In a wheel hub motor this part joins the stator to the fixed shaft and passes on up to 25 N m. Measured along the axis from the stator's middle, outward positive: the stator is 30 mm long with an 80 mm bore, and its end windings start at radius 46. A terminal block, 21.8 mm wide, reaches in to radius 35 from −15 to −3.5. The shaft's seat is 25.04 mm in diameter from 1 to 19, between a 27 mm collar and a retaining ring, with a round-ended key 8 mm wide and 18 mm long, in line with the terminal block, that stands to radius 15.5. A sensor board, on a thin shim, rests at −12 on two M3 screws at radius 35.5, each 60 degrees from the point opposite the terminal block; its plug hangs 7 mm behind it, within radius 31. Rotating parts begin at 22. The motor runs warm. We need 200 a year.

Stator and shaft must share one axis, or the air gap becomes uneven. A cup turned from 6061 bar gets both seats in one chucking. Its 63 mm bore leaves room for the board's plug, and its 8.5 mm wall gives the board's two M3 threads enough metal.

The stator is pressed on with 0.08 mm of interference against an 86 mm shoulder. To hold 25 N m by friction, that seat needs only about 0.8 MPa. Aluminium grows more than the steel core, so this fit tightens as the motor warms. On the shaft the same effect loosens the grip, so a broached keyway carries the torque there: 2 kN on 3 × 10 mm of key flank, 67 MPa. The hub is 18 mm long to fill the space between collar and ring.

A notch 22 mm wide and 9 deep clears the terminal block. Four 12 mm holes pass through the hub.

The model, in OpenSCAD:

```openscad
// Stator carrier. A cup between shaft and stator, which grips the stator tighter as it warms. The notch takes the stator's terminal block.

$fn = 96;
eps = 0.01;

STATOR_BORE = 80;
STACK = 30;
SHAFT_SEAT = 25;
KEY = [18, 8, 7];
KEYWAY_TOP = 15.8;
CUP_FROM = -12;
CUP_FLOOR = 1;
CUP_TO = 19;
CUP_BORE = 63;
CUP_SHOULDER = 86;
CUP_NOTCH = [22, 9];
CUP_HOLES = 4;
CUP_HOLE_D = 12;
CUP_HOLE_R = 22.5;
HALL_SCREW_R = 35.5;
HALL_SCREW_ANGLE = 60;
CORE_PRESS = 0.08;
PITCH = 0.5; // M3
SIDES = [-1, 1];

seat = (STATOR_BORE + CORE_PRESS) / 2;

// The half section (radius, z) of the cup.
module profile() {
    polygon([
        [CUP_BORE / 2, CUP_FROM + 0.5],
        [CUP_BORE / 2 + 0.5, CUP_FROM],
        [seat - 0.8, CUP_FROM],
        [seat, CUP_FROM + 0.8],
        [seat, STACK / 2],
        [CUP_SHOULDER / 2, STACK / 2],
        [CUP_SHOULDER / 2, CUP_TO - 0.5],
        [CUP_SHOULDER / 2 - 0.5, CUP_TO],
        [SHAFT_SEAT / 2, CUP_TO],
        [SHAFT_SEAT / 2, CUP_FLOOR + 0.4],
        [SHAFT_SEAT / 2 + 0.4, CUP_FLOOR],
        [CUP_BORE / 2, CUP_FLOOR]
    ]);
}

// A plain hole that goes up from z = 0.
module hole(d, depth) {
    translate([0, 0, -eps])
        cylinder(d = d, h = depth + eps);
}

// A blind thread, drilled three pitches deeper.
module tapped(d, pitch, depth) {
    hole(d, depth);
    hole(d - pitch, depth + 3 * pitch);
}

difference() {
    rotate_extrude($fn = 192)
        profile();

    // keyway
    translate([-KEY[1] / 2, 0, CUP_FLOOR - eps])
        cube([KEY[1], KEYWAY_TOP, CUP_TO - CUP_FLOOR + 2 * eps]);

    // notch for the terminal block
    translate([-CUP_NOTCH[0] / 2, 0, CUP_FROM - eps])
        cube([CUP_NOTCH[0], STATOR_BORE, CUP_NOTCH[1] + eps]);

    // holes through the floor of the cup
    for (k = [0 : CUP_HOLES - 1])
        rotate([0, 0, 45 + k * 360 / CUP_HOLES])
            translate([CUP_HOLE_R, 0, CUP_FLOOR])
                hole(CUP_HOLE_D, CUP_TO - CUP_FLOOR + eps);

    // hall screws
    for (s = SIDES)
        translate([s * HALL_SCREW_R * sin(HALL_SCREW_ANGLE), -HALL_SCREW_R * cos(HALL_SCREW_ANGLE), CUP_FROM])
            tapped(3, PITCH, 7);
}
```
